- Closes the screw hole in the front of a tap's lever, and comes out by fingernail when the lever is serviced.
- Datum: the flat seat round the hole.
- Hole: 5.3 mm, through a zinc wall 1.5 to 2.8 mm thick, since its far side is slanted. Behind it is a hollow with at least 5 mm of depth from the seat.
- Round the seat: a recess of 7.4 mm diameter. The seat is tilted about 12° to the lever's surface, so the recess is 1.1 mm deep in the middle, 0.3 mm at the top and 1.9 mm at the bottom.
- No load but the pull of a nail; must not drop out when the lever is used.
- Wet hands and household cleaners.
- Yearly need: 50,000.

It has to squeeze through a hole, hold, and come out again, which calls for a soft moulded part; TPE does this. A 6 mm barb goes through the 5.3 mm hole and opens in the hollow. It slopes both ways, so it can be pulled back out, and can also be stripped from the mould without a side slide.

The shank is 2.6 mm long to suit the slanted wall, and at 5.4 mm it is a light squeeze in the hole. A 3.2 mm bore up the middle lets shank and barb fold inwards.

A 5.9 mm collar, 1 mm high, stands on the seat and lifts the 7 mm head to about the lever's surface in the middle. At the top the head's lip stands 0.6 mm clear of the surface, and a nail gets under it there; at the bottom it lies 0.8 mm below the surface. The crown is slightly domed.

The model, in FreeCAD:

```python
"""Plug."""

import math

import FreeCAD as App
import Part
from FreeCAD import Vector

EDGE = 0.3  # the barb's tip is this much smaller in radius than the shank
PLUG_D = 7
PLUG_LIP = 0.9
PLUG_CROWN = 0.5
COLLAR_D, COLLAR_L = 5.9, 1  # holds the plug's lip off its seat, for a fingernail
PLUG_BORE, SHANK_D, SHANK_L, BARB_D, BARB_L = 3.2, 5.4, 2.6, 6, 1.6

head, collar, shank, barb, bore = (d / 2 for d in (PLUG_D, COLLAR_D, SHANK_D, BARB_D, PLUG_BORE))
rim, tip = COLLAR_L + PLUG_LIP, -SHANK_L - BARB_L
top = rim + PLUG_CROWN
crown_r = (head**2 + PLUG_CROWN**2) / (2 * PLUG_CROWN)
crown_mid = Vector(head / 2, 0, top - crown_r + math.sqrt(crown_r**2 - (head / 2) ** 2))

# hollow, with a barb that slopes both ways and snaps into the lever's well
points = [
    Vector(0, 0, top),
    Vector(0, 0, COLLAR_L),
    Vector(bore, 0, COLLAR_L),
    Vector(bore, 0, tip),
    Vector(shank - EDGE, 0, tip),
    Vector(barb, 0, -SHANK_L - BARB_L / 3),
    Vector(shank, 0, -SHANK_L),
    Vector(shank, 0, 0),
    Vector(collar, 0, 0),
    Vector(collar, 0, COLLAR_L),
    Vector(head, 0, COLLAR_L),
    Vector(head, 0, rim),
]
crown = Part.Arc(points[-1], crown_mid, points[0]).toShape()
profile = Part.Face(Part.Wire(Part.makePolygon(points).Edges + [crown]))
plug = profile.revolve(Vector(0, 0, 0), Vector(0, 0, 1), 360)

result = plug
Part.show(result)
```
